- Function: joins the two halves of a driverless carrier's chassis at one side, and lets them swing a few degrees as the floor changes slope.
- Stack, measured inward from the outer plate's outside face: plate with a 25 mm bore, chamfered 0.5 mm at both mouths, 0 to 8; shims, 8 to 11; plate with a lined bush of 25 mm bore, 11 to 19.
- A drive wheel turns 4 mm outside the outer face and partly covers the pin.
- Inside, 8 mm is free behind the last plate, up to the edge of a tray that closes the belly. With the tray off (four screws, from below), about 50 mm is free.
- Load: 1.3 kN across the pin, with payload and a floor edge together. Swing: 4.4° one way, 2.2° the other, many times a shift.
- It must stay put without attention and come out for repair from outside, once the wheel is off.
- Yearly need: 400.

Strength is no issue at 25 mm: 1.3 kN on an 11 mm lever between plate centres gives about 9 MPa, and the bush sees 1,300/(25 × 8) = 6.5 MPa. Wear decides, so I take case-hardening steel, turned from bar, hardened, with the shank ground to 24.96 mm for a running fit. Grinding may leave a radius of up to 0.4 mm under the head, which is drawn sharp; the chamfer of the outer plate's bore clears it.

The wheel leaves 4 mm outside. A 31 mm head only 2 mm thick keeps 2 mm clear when seated, and 1.1 mm at the end of the pin's float, where an ordinary bolt head would foul it.

Inside, a standard circlip holds the pin. Its groove is 23.9 mm in diameter and 1.3 wide, and starts 19.8 mm from the head, which leaves 0.9 mm of float on the 19 mm stack, counting the 1.2 mm ring's play in the groove. A 2.5 mm tail backs the groove. The shank ends 4.6 mm past the last plate, inside the free 8. The tip and the head's outer edge have 0.5 mm chamfers.

For repair, the pin as drawn misses its need. Taking the wheel off isn't enough: the circlip must come off first, from inside, and 8 mm is too little for pliers. To meet the need, the pin must be held from outside: a tab on the head, 2 mm thick like the rest of it and pointing up, takes one countersunk M3 screw with a locking patch, 19 mm from the pin's axis, into a tapped hole in the outer plate. The screw's head is 1.9 mm deep and sits flush, so the wheel stays 2 mm clear, and the circlip can go. Until then, set both halves of the chassis on blocks, take off the belly tray and spread the circlip from below with bent pliers. The pin then comes out from outside.

The model, in CadQuery:

```python
"""Hinge pin. Its head bears on the outer plate's outside face at z = 0, and the shank points inward, to -z."""

import cadquery as cq

LEAD_IN = 0.5
REAR_T = 8
FRONT_T = 8
SHIM_T = 3
HINGE_D = 25
PIN_PLAY = 0.04


def section(corners):
    """A half section (radius, z) to revolve about z."""
    return cq.Workplane("XZ").polyline(corners).close()


CIRCLIPS = {12: (11.5, 1, 1.8, 3.3), 16: (15.2, 1, 2.2, 3.7), 20: (19, 1.2, 2.6, 4), 25: (23.9, 1.2, 3, 4.4)}  # groove, thickness, width, lug
PIN_FLOAT, PIN_TAIL = 0.8, 2.5


def pin_section(d, grip, head_d, head_t):
    groove, clip = CIRCLIPS[d][:2]
    r, near = (d - PIN_PLAY) / 2, -grip - PIN_FLOAT
    far = near - clip - 0.1
    return [(0, head_t), (head_d / 2 - LEAD_IN, head_t), (head_d / 2, head_t - LEAD_IN), (head_d / 2, 0), (r, 0), (r, near), (groove / 2, near), (groove / 2, far), (r, far),
            (r, far - PIN_TAIL + LEAD_IN), (r - LEAD_IN, far - PIN_TAIL), (0, far - PIN_TAIL)]


HINGE_GRIP = FRONT_T + SHIM_T + REAR_T
HINGE_PIN = (HINGE_D, HINGE_GRIP, 31, 2)
corners = pin_section(*HINGE_PIN)

result = section(corners).revolve(360, (0, 0, 0), (0, 1, 0))
```
